- Spring-driven lever in a dropout fuseholder. Held back by the fuse link's cable, it keeps a joint latched; when the link melts it frees the joint and whips the cable out.
- Datum: its pivot, a 5 mm pin across a fork 26 wide, whose roof lies 8.5 above the pin.
- A torsion spring round the pin, 16.2 across and 21.7 long, drives it with 1.06 N·m; one leg presses down on this part.
- The 5 mm cable leaves the fuse tube 51 forward and 5 above the pin, then must be led back beneath the pin; it runs up again 17 behind it.
- Latch toe: a bar 26.5 wide with a tip of 1.5 radius, centred 20 forward and 2 below the pin. It pushes forward with about 50 N, and with up to 145 N while a hook stick pulls the holder.
- Steady cable pull: 44 N at most.
- Must turn 90 degrees, front end downward, and release after years outdoors.
- 100,000 a year.

The latch must hold on little cable force yet never stick. A folded channel in 1.5 mm stainless 304 is light, does not rust and comes from a progressive die.

It is 25.2 mm wide, 0.4 clear of the fork each side, and 22.2 inside for the spring. The web lies 8.5 mm below the pin, just clear of the coil, and takes the spring's leg. Holes are 5.3 mm.

Each ear has a catch in front of the toe, its face raked 18 degrees. The toe's push therefore passes 4.3 mm from the pin and turns the flipper open with 50 × 0.0043 = 0.21 N·m, helping the spring. The cable pulls 51 mm in front of the pin, less a lever of 13 mm where it runs up behind, and holds both with (1.06 + 0.21) / 0.038 = 33 N.

The web ends in an 11 mm lip, bent up 45 degrees, with a 6 mm wide notch that keeps the cable in line with the tube.

The model, in CadQuery:

```python
"""Flipper. Origin on the pin's axis, midway between the ears; x points backward and y down."""

from math import cos, radians, sin, tan
import cadquery as cq


def polar(r, angle, about=(0, 0)):
    return about[0] + r * cos(radians(angle)), about[1] + r * sin(radians(angle))


TOE = (-20, 2)
TOE_R = 1.5
FORK_R = 8.5
FLIPPER_T, FLIPPER_W, FLIPPER_BEND, FLIPPER_EARS, HUB_R = 1.5, 25.2, -45, -37.5, 7.5
CATCH_ROOT, CATCH_TOP, CATCH_W, CATCH_RAKE = 5.2, -2.8, 5, 18
LIP_L, LIP_ANGLE, LIP_R, LIP_NOTCH, LIP_ENDS, FLIPPER_HOLE = 11, 45, 4, (5, 6), 2, 5.3


def outline(corners):
    """A sketch from corners (x, y) or (x, y, radius)."""
    points = [c[:2] for c in corners]
    sketch = cq.Sketch().polygon([*points, points[0]])
    for x, y, *radius in corners:
        if radius:
            sketch = sketch.reset().vertices(cq.selectors.NearestToPointSelector((x, y, 0))).fillet(radius[0])
    return sketch.reset()


FLIPPER_WEB, CATCH = FLIPPER_W - 4 * FLIPPER_T, polar(TOE_R, 180 - CATCH_RAKE, TOE)
CATCH_FACE = [(CATCH[0] + (y - CATCH[1]) * tan(radians(CATCH_RAKE)), y, 0.8) for y in (CATCH_ROOT, CATCH_TOP)]
FLIPPER_EAR = ((FORK_R, FORK_R + FLIPPER_T), (FORK_R, -HUB_R, HUB_R), (-HUB_R, -HUB_R, 6), (TOE[0] + 4, CATCH_ROOT, 1.5), *CATCH_FACE,
               (CATCH_FACE[1][0] - CATCH_W, CATCH_TOP, 2), (FLIPPER_EARS, CATCH_ROOT - 1, 2), (FLIPPER_EARS, FORK_R + FLIPPER_T))
LIP_KNEE = (FLIPPER_BEND, FORK_R + FLIPPER_T / 2)
LIP_TIP = polar(-LIP_L, LIP_ANGLE, LIP_KNEE)

# the web and its two ears, a channel trimmed to the outline of the ears
outer, inner = FLIPPER_W / 2, FLIPPER_W / 2 - FLIPPER_T
channel = outline((
    (-2 * FORK_R, -outer), (FORK_R + FLIPPER_T, -outer, 2 * FLIPPER_T),
    (FORK_R + FLIPPER_T, outer, 2 * FLIPPER_T), (-2 * FORK_R, outer),
    (-2 * FORK_R, inner), (FORK_R, inner, FLIPPER_T),
    (FORK_R, -inner, FLIPPER_T), (-2 * FORK_R, -inner),
))
ears = cq.Workplane("XY").placeSketch(outline(FLIPPER_EAR)).extrude(FLIPPER_W, both=True)
flipper = (
    cq.Workplane("YZ", origin=(FLIPPER_EARS, 0, 0))
    .placeSketch(channel)
    .extrude(FORK_R - FLIPPER_EARS)
    .intersect(ears)
)

# the bent lip, with its free corners rounded
mitre = FLIPPER_T / 2 / cos(radians(LIP_ANGLE / 2))
lip_section = outline((
    (FLIPPER_EARS + 2, FORK_R),
    (*polar(mitre, LIP_ANGLE / 2 - 90, LIP_KNEE), LIP_R),
    polar(FLIPPER_T / 2, LIP_ANGLE - 90, LIP_TIP),
    polar(-FLIPPER_T / 2, LIP_ANGLE - 90, LIP_TIP),
    (*polar(-mitre, LIP_ANGLE / 2 - 90, LIP_KNEE), LIP_R + FLIPPER_T),
    (FLIPPER_EARS + 2, FORK_R + FLIPPER_T),
))
lip = (
    cq.Workplane("XY")
    .placeSketch(lip_section)
    .extrude(FLIPPER_WEB / 2, both=True)
    .edges(
        cq.selectors.NearestToPointSelector((*LIP_TIP, FLIPPER_WEB / 2))
        + cq.selectors.NearestToPointSelector((*LIP_TIP, -FLIPPER_WEB / 2))
    )
    .fillet(LIP_ENDS)
)

# the cable lies in this fork
notch = (
    cq.Workplane(cq.Plane(
        origin=(*LIP_TIP, 0),
        xDir=(*polar(1, LIP_ANGLE), 0),
        normal=(*polar(1, LIP_ANGLE + 90), 0),
    ))
    .slot2D(2 * LIP_NOTCH[0], LIP_NOTCH[1])
    .extrude(FLIPPER_T, both=True)
)
hole = cq.Workplane("XY").circle(FLIPPER_HOLE / 2).extrude(FLIPPER_W, both=True)

result = flipper.union(lip).cut(notch).cut(hole)
```
